Design the end plate of a robot trunk, the one that carries the tool. We build one a year.

The origin is on the trunk's axis, with x toward the belly. The outline has a back arc of R49 about (11.6, 0) and two lobes of R19.6 about (43.1, ±50.4). R182 arcs join them smoothly, the one at the belly being hollow.

On the inner face sit three ball seats, 14 × 22 mm, centred 27 mm from the axis at 0, 120 and 240 degrees, long side across the radius. Each is held by two M2.5 screws 15 mm apart and centred by a spigot 3.9 mm wide and 3 mm long. A key must reach through the spigot from the outer face.

The tool weighs 0.1 kg and has three M3 screws on a 40 mm circle, at 60, 180 and 300 degrees. Its plug, 15 mm across, must pass through the middle. Weight here loads every motor behind it.

A 0.1 kg tool weighs only 1 N, so this plate is governed by its fixings and its own mass. I mill it from 4 mm ABS sheet, which is light and needs no tooling for a single piece. The outline measures 140 × 100 mm.

The tool bears on a core that stays solid to a radius of 26 mm, beyond its screws at 20 mm. Further out, pockets in the outer face leave a 1.5 mm floor and a 3 mm rim. A 6 mm rib runs toward the belly, and full thickness remains behind the seats for their screw heads.

The tool's screws get 3.4 mm holes between the seats. The seats get 2.9 mm screw holes and 4 mm holes for their spigots, which run right through so the key can enter. The central hole is 18 mm wide and passes the plug; its edges are chamfered by 1 mm to spare the wires.

CAD program (FreeCAD, mm):

```python
"""Disc 7."""

import math
import FreeCAD as App
import Part
from FreeCAD import Vector

seat_l, seat_w, seat_pitch, seat_screw, spigot_d = 22, 14, 15, 2.5, 4
ball_r = 27
LEGS = {"near": 120, "belly": 0, "far": 240}
t, scale, shift, hole, core = 4, 0.70, 6, 18, 26
BACK_X, BACK_R, FLANK_R, BELLY_R = 62, 70, 260, 260  # the trunk's section at scale 1
LOBE_X, LOBE_Y, LOBE_R = 53, 72, 28
DISC_EDGE, LEAD_EDGE = 0.3, 1  # broken edges of the rim, and of the leads' hole
POCKET_RIM, POCKET_R, POCKET_FLOOR, LAND, RIB = 3, 5.5, 1.5, 2, 6  # pockets that lighten the plates, and the land left round a bracket
TOOL_CIRCLE, TOOL_SCREW = 40, 3  # three screws for a tool on the last disc
CLEARANCE = {2.5: 2.9, 3: 3.4}
Z = Vector(0, 0, 1)


def polar(radius, angle):
    return Vector(radius * math.cos(math.radians(angle)), radius * math.sin(math.radians(angle)), 0)


def seat_holes():
    """The seats' screws, and the cups' spigots."""
    spot = lambda angle, along: polar(ball_r, angle) + polar(along, angle + 90)
    half = seat_pitch / 2
    return [spot(a, along) for a in LEGS.values() for along in (-half, half)], [spot(a, 0) for a in LEGS.values()]


def tool_holes():
    return [polar(TOOL_CIRCLE / 2, angle + 60) for angle in LEGS.values()]


def trunk_arcs():
    """The disc's rim, counter-clockwise: (start, end, centre, radius), the radius negative where it is hollow."""
    back, lobe = Vector(BACK_R - BACK_X, 0, 0), Vector(LOBE_X, LOBE_Y, 0)
    gap, a, b = lobe - back, FLANK_R - BACK_R, FLANK_R - LOBE_R
    along = (a * a - b * b + gap.Length ** 2) / (2 * gap.Length)
    way = Vector(gap).normalize()
    flank = back + way * along + Vector(way.y, -way.x, 0) * math.sqrt(a * a - along * along)
    belly = Vector(LOBE_X + math.sqrt((BELLY_R + LOBE_R) ** 2 - LOBE_Y ** 2), 0, 0)
    p = lobe + (belly - lobe).normalize() * LOBE_R
    q = flank + (lobe - flank).normalize() * FLANK_R
    r = flank + (back - flank).normalize() * FLANK_R
    m = lambda v: Vector(v.x, -v.y, 0)
    arcs = [(r, m(r), back, BACK_R), (m(r), m(q), m(flank), FLANK_R), (m(q), m(p), m(lobe), LOBE_R),
            (m(p), p, belly, -BELLY_R), (p, q, lobe, LOBE_R), (q, r, flank, FLANK_R)]
    return [(*(v * scale + Vector(shift, 0, 0) for v in arc[:3]), arc[3] * scale) for arc in arcs]


def trunk_section():
    edges = []
    for start, end, centre, radius in trunk_arcs():  # the far lobe mirrors the near one
        middle = centre + ((start + end) * 0.5 - centre).normalize() * abs(radius)
        edges.append(Part.Arc(start, middle, end).toShape())
    return Part.Face(Part.Wire(edges))


def land(x, length, width):
    """A rectangle centred at x, widened all round by the land and the cutter's radius."""
    plane = Part.makePlane(length, width, Vector(x - length / 2, -width / 2, 0))
    return plane.makeOffset2D(LAND + POCKET_R)


def disc_pockets():
    """In the tip face, outside the core and the seats, with corners that a cutter can make."""
    reach = trunk_section().makeOffset2D(-POCKET_RIM - POCKET_R)
    reach = reach.cut(Part.Face(Part.Wire(Part.makeCircle(core + POCKET_R))))
    for angle in LEGS.values():
        reach = reach.cut(land(ball_r, seat_w - LAND, seat_l - LAND).rotated(Vector(0, 0, 0), Z, angle))
    reach = reach.cut(land(LOBE_X * scale, 2 * LOBE_X * scale, RIB - 2 * LAND))
    return [face.makeOffset2D(POCKET_R) for face in reach.Faces]


def drill(spots, diameter):
    return [Part.makeCylinder(diameter / 2, t, at) for at in spots]


seat_screws, spigots = seat_holes()

part = trunk_section().extrude(Vector(0, 0, t))
part = part.makeChamfer(DISC_EDGE, [e for e in part.Edges if isinstance(e.Curve, Part.Circle)])

r = hole / 2
profile = Part.makePolygon([
    Vector(0, 0, 0), Vector(r + LEAD_EDGE, 0, 0), Vector(r, 0, LEAD_EDGE),
    Vector(r, 0, t - LEAD_EDGE), Vector(r + LEAD_EDGE, 0, t), Vector(0, 0, t), Vector(0, 0, 0)])
part = part.cut(Part.Face(profile).revolve(Vector(0, 0, 0), Z, 360))

for pocket in disc_pockets():
    pocket.translate(Vector(0, 0, POCKET_FLOOR))
    part = part.cut(pocket.extrude(Vector(0, 0, t - POCKET_FLOOR)))

part = part.cut(drill(seat_screws, CLEARANCE[seat_screw])
                + drill(spigots, spigot_d)
                + drill(tool_holes(), CLEARANCE[TOOL_SCREW]))

result = part
Part.show(result)
```
